- Two of these keep 150 mm wafers from leaving their cassette when the rotor turns it upside down.
- Datum: front face of the rotor's rear plate, z forward along the axis.
- Rear plate: 316L, 8 mm thick. The rod is fixed in it 80.5 mm from the axis.
- Sleeve: PTFE, 12 mm outside, pushed on from the front and gripping the rod, so that wafers touch no steel.
- Prop: a lug from z 148 to 152, with a 12.2 mm round seat that is open toward the axis, backs the sleeve and rod against moving outward. The front ring begins at z 152.
- 2,800 rpm. Below about 550 rpm gravity can drop the wafers onto the two rods, 0.7 kg in all.
- Deionized water, hydrogen peroxide, hot nitrogen.
- 600 a year, four to a machine.

The rod's own spin loads it far more than the wafers do. With 10 mm diameter, rod and sleeve weigh 0.71 kg/m, and at 80.5 mm radius they pull outward with 0.71 × 293² × 0.0805 = 4.9 kN/m, or 4.9 N/mm.

Fixed in the plate and propped at the lug, the rod bends at its root with 4.9 × 150² / 8 / 98 = 140 MPa. Without the lug it would be four times that, 560 MPa, and cold-drawn 316L yields near 400. So the rod must reach the lug: it runs to z 152, flush with the lug's front.

At the rear it goes through the full 8 mm of the plate, where it is pressed in and welded from behind. The total is 160 mm.

10 mm leaves a 1 mm wall of PTFE inside the 12 mm sleeve. The front end tapers to 9 mm over the last millimetre, so that the tight sleeve starts easily. Drawn rod is already round and strong enough, so it needs little more than sawing, that taper and a knurl.

The knurl keeps the sleeve on. The sleeve's bore is only 0.08 mm under the rod. From 20 to 80 °C, PTFE grows about 10 × 60 × 0.00011 = 0.066 mm more than the steel, and it creeps as well, so on a smooth rod the sleeve can work its way off the front. So a diamond knurl of 0.5 mm pitch is rolled from z 0 to z 10, next to the plate, where the sleeve meets it last. It measures 10.3 mm over its crests, 0.38 mm more than the sleeve's bore; 0.31 mm of that is left at 80 °C, and the crests stay bedded in the PTFE. Its front millimetre slopes down to the rod, so that the sleeve can climb it. The model shows the knurl as a plain band over its crests. Even if its notches double the 140 MPa at the root, 280 MPa stays below yield.

The model, in build123d:

```python
"""Retainer rod. Pressed and welded into the plate, and propped by its lug. At 2,800 rpm its own mass bends it with 140 MPa; drawn 316L yields at 400."""

from build123d import *

ROTOR_T = 8
ROTOR_FRONT = -12
ROTOR_FLOOR = -172
ROTOR_ROOM = ROTOR_FRONT - ROTOR_T - ROTOR_FLOOR
RETAINER_D = 10
RETAINER_KNURL, KNURL_D = 10, 10.3  # next to the plate, so that the sleeve cannot creep off: length, and diameter over the crests


def outline(corners):
    """A sketch through corners (x, y) or (x, y, radius)."""
    if sum(a[0] * b[1] - b[0] * a[1] for a, b in zip(corners, [*corners[1:], corners[0]])) < 0:
        corners = corners[::-1]
    with BuildSketch() as sketch:
        Polygon(*[c[:2] for c in corners], align=None)
        for x, y, r in [c for c in corners if len(c) > 2 and c[2]]:
            fillet(sketch.vertices().sort_by_distance((x, y, 0))[0], r)
    return sketch.sketch


def turn(profile, mode=Mode.ADD):
    """Revolves corners (diameter, z) or (diameter, z, radius) about z."""
    revolve(Plane.XZ * outline([(p[0] / 2, *p[1:]) for p in profile]), Axis.Z, mode=mode)


# the diamond knurl is drawn as a plain band, with a slope that leads the sleeve on
profile = [(0, -ROTOR_T), (RETAINER_D, -ROTOR_T), (RETAINER_D, 0), (KNURL_D, 0), (KNURL_D, RETAINER_KNURL - 1), (RETAINER_D, RETAINER_KNURL),
           (RETAINER_D, ROTOR_ROOM - 1), (RETAINER_D - 1, ROTOR_ROOM), (0, ROTOR_ROOM)]

with BuildPart() as piece:
    turn(profile)

result = piece.part
```
